In our sachet machine, film slips through a narrow gap between trough and collar and then has to lie down on an oval tube. It tends to spring away just below the gap. We want a guide that lays it onto the tube's front and sides.

The datum is the centre of the tube's front round, at the height of the throat, the front of the tube's top edge. The tube is 30 mm wide, with its front 15 mm ahead of the datum and its back 29 mm behind. The film needs 1 mm of room, as it does in the collar. The collar is 1 mm sheet. It ends just above, in a plane that leans 13 degrees, lower toward the rear, and lies 3 mm above the tube's sloping top. At this foot the collar is 33.3 mm wide inside, and its inner face is 15.3 mm ahead of the datum in front; the trough runs 1 mm inside it. The guide hangs from that edge.

Behind the tube both film edges run free to the rear and mustn't be touched. Sealing bars begin 40 mm below the throat. The film moves at 270 mm/s. The area is wiped daily, and we build 300 machines a year, with one guide each.

A plain U of 1 mm 304 is enough, since it only steers film. It is laser cut flat, rolled to shape and polished where the film rubs. Its free edges are rounded by 0.3 mm, since a hand wipes past them daily. The model below doesn't have this rounding yet; its edges are still square.

The inside radius is 16 mm round a 15 mm tube, so the film has the same 1 mm gap as in the collar. The legs run straight back for 28 mm and stop 1 mm short of the tube's back. They cover the tube's flat sides and leave the rear open for the two film edges.

The top edge is cut to the collar's 13 degree plane, so that the two sheets can be welded edge to edge. A straight U doesn't line up there: its inner face is 0.6 mm inside the collar's on each side and 0.7 mm ahead of it in front. On the sides that puts a ledge in the film's way and leaves it only 0.4 mm of room beside the trough, not 1 mm. So the band's top 3 mm is bent over a shaped block to the collar's foot, 0.6 mm out on each side and 0.7 mm back in front, and the inner faces are flush. The bottom is level, 18 mm below the throat. That makes the band about 21 mm high in front and 11 mm at the ends of its legs, and keeps it 22 mm above the sealing bars.

The part in OpenSCAD (millimetres):

```openscad
// Former band. A U under the collar that lays the film onto the tube; its origin is the middle of the tube's front round, level with the band's bottom edge, 18 mm below the throat.

$fn = 96;

TUBE_W = 30;
FORMER_T = 1;
THROAT_Z = 684;
FORMER_LEAN = 13;
COLLAR_L = 76;
COLLAR_FOOT = 3;
FILM_GAP = 1;
BAND_Z = 666;
BAND_LEG = 28;
FOOT_W = 33.3;  // inside width of the collar's foot
FOOT_X = 15.3;  // its inner face in front
eps = 0.01;

// The tube's front round with straight legs back to -leg, grown by a gap.
module outline(gap, leg) {
    width = TUBE_W + 2 * gap;
    circle(d = width);
    translate([-leg, -width / 2])
        square([leg, width]);
}

// The collar's foot seen from above, with legs back to -leg; at FILM_GAP it is the inner face.
module foot(gap, leg) {
    width = FOOT_W + 2 * (gap - FILM_GAP);
    middle = FOOT_X - FOOT_W / 2 * cos(FORMER_LEAN);
    translate([middle, 0])
        scale([cos(FORMER_LEAN), 1])
            circle(d = width);
    translate([-leg, -width / 2])
        square([leg + middle, width]);
}

// The outline up to the throat, here z = 0, and from there bent to the collar's foot.
module passage(gap, over = 0) {
    leg = BAND_LEG + over;
    translate([0, 0, -COLLAR_L])
        linear_extrude(COLLAR_L + eps)
            outline(gap, leg);
    hull() {
        linear_extrude(eps)
            outline(gap, leg);
        translate([0, 0, COLLAR_FOOT / cos(FORMER_LEAN) - eps])
            linear_extrude(eps + over)
                foot(gap, leg);
    }
}

// Tilts level planes to the throat's lean, and keeps upright walls upright.
module lean() {
    slope = tan(FORMER_LEAN);
    multmatrix([
        [1, 0, 0, 0],
        [0, 1, 0, 0],
        [slope, 0, 1, THROAT_Z - BAND_Z - slope * TUBE_W / 2],
        [0, 0, 0, 1]
    ])
        children();
}

difference() {
    lean()
        difference() {
            passage(FILM_GAP + FORMER_T);
            passage(FILM_GAP, eps);
        }

    // everything below the level bottom edge
    translate([-COLLAR_L, -COLLAR_L, -2 * COLLAR_L])
        cube(2 * COLLAR_L);
}
```
